The side covers of a robot's wrist each have a hole over the end of a spinning shaft. A cap closes it, and is the outermost thing on that side of the wrist.

- The cover has a round recess, 158 mm across and 1 mm deep. Heights count outward from its floor.
- In the middle of the recess is a hole 44 mm across. The shaft's end turns in it, 4.5 mm below the floor.
- The cover's wall is 5 mm thick there, and its back can be reached before the cover is fitted.
- The wrist brushes past fixtures, so nothing on the outside may catch. The less the cap adds to the width, the better.
- Load: knocks and weld spatter only.
- 800 a year, the same part left and right.

Nothing may catch outside, so the screws come from behind. Three M4 threads on a 76 mm circle take screws through the cover's 5 mm wall. They are 6.2 mm deep and blind, which needs solid metal there and sets the height at 10 mm.

The cap is a plain disc turned from 6061-T6 bar and painted. It is 156 mm across, 1 mm clear of the recess all round. Its rim is 1 mm high, level with the cover. From there the face slopes in two steps to the flat middle. It stands 9 mm proud of the cover.

The rim is so low because the recess hides only 1 mm of it: of a rim 4 mm high, the other 3 mm would stand upright above the cover and catch a fixture. The first slope rises from the rim to 8 mm high at 136 mm across, which is 35 degrees; if it ended at 146 mm, it would be 54. A fixture then slides off, and the threads keep their metal.

The back is flat and simply bridges the 44 mm hole, which leaves the shaft its 4.5 mm. Being round, with evenly spaced threads, the same cap fits either side.

CAD program (build123d, mm):

```python
"""Cheek cap."""

import math
from collections import namedtuple
from build123d import *

Bolts = namedtuple("Bolts", "size points")
Bore = namedtuple("Bore", "d top floor at lead", defaults=((0, 0), 0))
Pocket = namedtuple("Pocket", "length width radius top floor at")
Tapped = namedtuple("Tapped", "bolts top floor drill", defaults=(None,))  # drill: where the core hole ends, if it breaks through
Drilled = namedtuple("Drilled", "bolts top floor seat well", defaults=(None, None))  # seat: floor of the counterbore; well: its diameter, if it takes a washer
Reamed = namedtuple("Reamed", "bolts top floor")
Groove = namedtuple("Groove", "circles top floor")  # for an O-ring that runs round two overlapping (radius, centre) circles


def polar(radius, angle, at=(0, 0)):
    return (at[0] + radius * math.cos(math.radians(angle)), at[1] + radius * math.sin(math.radians(angle)))


def circle_of(size, across, count, start=0, at=(0, 0)):
    return Bolts(size, tuple(polar(across / 2, start + 360 * k / count, at) for k in range(count)))


PITCH = {3: 0.5, 4: 0.7, 5: 0.8, 6: 1, 8: 1.25, 10: 1.5, 12: 1.75, 14: 1.5, 16: 2, 20: 2.5}  # M14 has a fine pitch here, the others the coarse one
TAP_DRILL = {3: 2.5, 4: 3.3, 5: 4.2, 6: 5, 8: 6.8, 10: 8.5, 12: 10.2, 14: 12.5, 16: 14, 20: 17.5}
CLEARANCE = {3: 3.4, 4: 4.5, 5: 5.5, 6: 6.6, 8: 9, 10: 11, 12: 13.5, 16: 17.5}
COUNTERBORE = {4: 8, 5: 10, 6: 11, 8: 15, 16: 26}
DRILL_POINT = 140
GROOVE_WIDTH = 2
GROOVE_CORNER = 8
CAP_D, CAP_RIM, CAP_HEIGHT, CAP_BOLTS = 156, 1, 10, circle_of(4, 76, 3)  # the rim is as high as the cover's recess is deep, so that nothing catches on it
CAP_THREADS = Tapped(CAP_BOLTS, 0, 6.2)
Turned = namedtuple("Turned", "outside bore")
CHEEK_CAP = Turned([(CAP_D, 0), (CAP_D, CAP_RIM), (CAP_D - 20, CAP_HEIGHT - 2), (CAP_D - 50, CAP_HEIGHT), (0, CAP_HEIGHT)], [])


def half_section(outline):
    """The face that is revolved about z."""
    return Face(Wire.make_polygon([(d / 2, 0, z) for d, z in outline]))


def closed(outline):
    """An outline that is open toward the axis, closed onto it."""
    return [(0, outline[0][1])] * (outline[0][0] > 0) + list(outline) + [(0, outline[-1][1])] * (outline[-1][0] > 0)


def round_body(outline, at=Location(), smooth=False, edge=0):
    """A solid about z; its side runs through the corners as one curve, or straight with rounded corners."""
    if smooth:
        side = Edge.make_spline([Vector(d / 2, 0, z) for d, z in outline])
        ends = [side @ 1, Vector(0, 0, outline[-1][1]), Vector(0, 0, outline[0][1]), side @ 0]
        face = Face(Wire([side, *(Edge.make_line(a, b) for a, b in zip(ends, ends[1:]) if (a - b).length > 1e-6)]))
    else:
        face = half_section(closed(outline))
        if edge:
            ends = (outline[0][1], outline[-1][1])
            face = face.fillet_2d(edge, [v for v in face.vertices() if min(abs(v.Z - z) for z in ends) > 1e-6])
    return Solid.revolve(face, 360, Axis.Z).moved(at)


def rounded_wire(length, width, radius, z, at=(0, 0)):
    wire = Wire.make_rect(length, width, Plane((*at, z)))
    return wire.fillet_2d(radius, wire.vertices())


def drill_depth(hole):
    """Where the drill's full diameter ends under a thread or dowel."""
    if isinstance(hole, Tapped) and hole.drill is not None:
        return hole.drill
    return hole.floor + math.copysign(2 if isinstance(hole, Reamed) else 2 * PITCH[hole.bolts.size], hole.floor - hole.top)


def counterbore(feature):
    return feature.well or COUNTERBORE[feature.bolts.size]


def core_drill(hole):
    return round(hole.bolts.size) - 0.2 if isinstance(hole, Reamed) else TAP_DRILL[hole.bolts.size]


def groove_line(groove, out=0):
    """The middle of a groove at its top, or a line that runs so far outside it."""
    with BuildSketch() as shape:
        for radius, at in groove.circles:
            with Locations(at):
                Circle(radius + out)
        fillet(shape.vertices().filter_by(lambda v: all(abs(math.dist((v.X, v.Y), at) - radius - out) < 0.001 for radius, at in groove.circles)), GROOVE_CORNER - out)
    return shape.face().outer_wire().moved(Pos(0, 0, groove.top))


def cutters(feature):
    """The solids that a machined feature takes away."""
    top, floor = feature.top, feature.floor
    way = math.copysign(1, floor - top)
    if isinstance(feature, Pocket):
        return [Solid.extrude(Face(rounded_wire(*feature[:3], top, feature.at)), (0, 0, floor - top))]
    if isinstance(feature, Groove):
        return [Solid.extrude(Face(groove_line(feature, GROOVE_WIDTH / 2), [groove_line(feature, -GROOVE_WIDTH / 2)]), (0, 0, floor - top))]
    if isinstance(feature, Bore):
        d, lead, points = feature.d, feature.lead, [feature.at]
        outline = [(d + 2 * lead, top), (d, top + way * lead), (d, floor)] if lead else [(d, top), (d, floor)]
    elif isinstance(feature, Drilled):
        size, points = feature.bolts
        mouth = [(CLEARANCE[size], top)] if feature.seat is None else [(counterbore(feature), top), (counterbore(feature), feature.seat), (CLEARANCE[size], feature.seat)]
        outline = [*mouth, (CLEARANCE[size], floor)]
    else:
        (size, points), core, end = feature.bolts, core_drill(feature), drill_depth(feature)
        outline = [(size, top), (size, floor), (core, floor), (core, end), (0, end + way * core / 2 / math.tan(math.radians(DRILL_POINT / 2)))]
    tool = round_body(outline)
    return [tool.moved(Pos(*point)) for point in points]


def machine(*features, at=Location()):
    """Cuts features from the part that is being built."""
    for feature in features:
        add([tool.moved(at) for tool in cutters(feature)], mode=Mode.SUBTRACT)


def turned_section(piece):
    return half_section([*piece.outside, *piece.bore[::-1]] if piece.bore else closed(piece.outside))


def turned_part(piece, *holes):
    with BuildPart() as part:
        revolve(turned_section(piece), Axis.Z)
        machine(*holes)
    return part.part


result = turned_part(CHEEK_CAP, CAP_THREADS)
```
